When a sliding side floor is pulled out, a roller at the inner end of each beam keeps it from tipping. This part joins that roller to the left-hand beam. There are two such beams in a machine, so 80 a year.

The beam is a channel, 65 high, 30 wide and 6 thick. From its end face and its top, the roller's axis lies 73.75 mm further inward and 40.75 mm down, and points the way the flanges point. The roller's shoulder lies in the plane of the flange tips, on a 3 mm shim ring. Its stub is 24.95 mm in diameter and 19 mm long, tapped M12 for a bolt from the far side.

The load is 5.9 kN across the axis, 13.5 mm outside the shoulder. Nothing may stand above the beam's top; 78 mm are free below that. Dust and rain get in.

The roller hangs out sideways, so its stub needs a close, deep seat. After the shim, 16 mm of stub are in the block. The load sits 24.5 mm from the seat's middle, and the edge pressure is 6 × 5,900 × 24.5 / (25 × 16²) + 15 = 150 MPa, which S355 takes.

The block is sawn from 30 mm flat bar, 100 × 70 mm, and welded to the beam's end. Its face lies 3 mm behind the flange tips, to make room for the shim. Being 70 mm high, it stands 5 mm below the beam, which gives the weld a ledge.

The bore is stepped. It is reamed to 25 mm for 20 mm of depth, and goes on at 13.5 mm for the M12 bolt. Bored through at 25 mm, it would leave the bolt's 26.6 mm flange almost nothing to sit on. Beyond the axis 26 mm of block remain.

The part in CadQuery (millimetres):

```python
"""Left hand tail block.

Its origin is the middle of its top face, level with the beam's top; the beam's end face lies at x = 50, and its flanges point to +y."""

import math
import cadquery as cq

CLEAR = {3: 3.2, 5: 5.5, 6: 6.6, 8: 9, 10: 11, 12: 13.5, 16: 17.5}  # clearance holes
AXLE_THREAD = 12
REAM_STOCK = 0.5  # a large reamer follows a drill so much smaller
RAIL_Z = 1562
RAIL_H = 65
CHANNEL_W = 30
CHANNEL_T = 6
WING_TRAVEL = 450
WING_TOP = 1603
COMBI_D = 52.5
COMBI_STUB = (25, 19)
RAIL_ROOM = RAIL_H - 2 * CHANNEL_T
TAIL_X, TAIL_H, TAIL_BORE = (455, 555), 70, 20  # the roller's bore is blind, and leaves its bolt a full seat
CENTRE_STOP_T = 10
TAIL_ROLLER = (WING_TRAVEL + (CENTRE_STOP_T + COMBI_D) / 2, RAIL_Z + (RAIL_ROOM - COMBI_D) / 2)  # it holds the wing down when out, and carries it when in


def drill_point(d, at, way):
    return cq.Workplane(obj=cq.Solid.makeCone(d / 2, 0, d / 2 / math.tan(math.radians(59)), at, way))


def tail_block(side):
    """The roller stands on its face toward side, along y."""
    mouth = cq.Vector(TAIL_ROLLER[0] - sum(TAIL_X) / 2, side * CHANNEL_W / 2, TAIL_ROLLER[1] - WING_TOP)
    way = cq.Vector(0, -side, 0)
    face = cq.Workplane(cq.Plane(origin=mouth, xDir=(1, 0, 0), normal=way))
    return (
        cq.Workplane("XY", origin=(0, 0, -TAIL_H))
        .box(TAIL_X[1] - TAIL_X[0], CHANNEL_W, TAIL_H, centered=(True, True, False))
        .cut(face.circle(COMBI_STUB[0] / 2).extrude(TAIL_BORE))
        .cut(drill_point(COMBI_STUB[0] - REAM_STOCK, mouth + way * TAIL_BORE, way))
        .cut(face.circle(CLEAR[AXLE_THREAD] / 2).extrude(CHANNEL_W))
    )


result = tail_block(1)
```
